- Lower rail of a swinging frame that pushes a layer of pavers square from the side. It carries the adjustable bar that touches the stones.
- Datum: centre of the front leg, measured rearward along the rail.
- Three legs, 30 mm square, stand on its top at 0, 360 and 420 mm.
- Two level M16 studs cross it at -57 and 390 mm. Nuts on both sides of the rail fix them.
- Worst case: one stone at the rear takes the whole 1,840 N, which puts 3.0 kN on the rear stud and 1.2 kN the other way on the front one.
- Wet concrete dust, knocks.
- 300 a year.

The rail is a sawn S355 tube of 30 × 30 × 3, as wide as the legs above it, and 527 mm long. It runs 25 mm past the front stud and the rear leg.

Each stud gets a 17.5 mm hole through both side walls. That weakens the tube most where the rear stud pushes hardest, but two legs stand only 30 mm to each side of it. The bending there stays at 3.0 kN × 60 mm / 4 = 45 N m, about 39 MPa in the drilled section. The front stud overhangs its leg by 57 mm and makes about 28 MPa at the leg, where there is no hole.

Tight nuts would crush a hollow tube. The 24 mm bore leaves room for a spacer around each stud to take the squeeze.

The part in CadQuery (millimetres):

```python
"""Swing rail. The solid runs rearward along X from its front end, with Z up; the brief's datum, the centre of the front leg, is at X = 82."""

import cadquery as cq

LEG_TUBE = (30, 30, 3)
LEG_YS = (-130, 230, 290)
STUD_YS = (-187, 260)
STUD_D = 16
CLEAR = {3: 3.4, 4: 4.5, 5: 5.5, 6: 6.6, 8: 9, 10: 11, 12: 13.5, 14: 15.5, 16: 17.5}

w, h, wall = LEG_TUBE
start, end = STUD_YS[0] - 25, LEG_YS[-1] + 25
long = end - start

bore = (
    cq.Workplane("YZ")
    .rect(w - 2 * wall, h - 2 * wall)
    .extrude(long)
    .edges("|X")
    .fillet(0.5 * wall)
)
rail = (
    cq.Workplane("YZ")
    .rect(w, h)
    .extrude(long)
    .edges("|X")
    .fillet(1.5 * wall)
    .cut(bore)
)

# Holes under these screws
holes = (
    cq.Workplane("XZ")
    .pushPoints([(y - start, 0) for y in STUD_YS])
    .circle(CLEAR[STUD_D] / 2)
    .extrude(w, both=True)
)

result = rail.cut(holes)
```
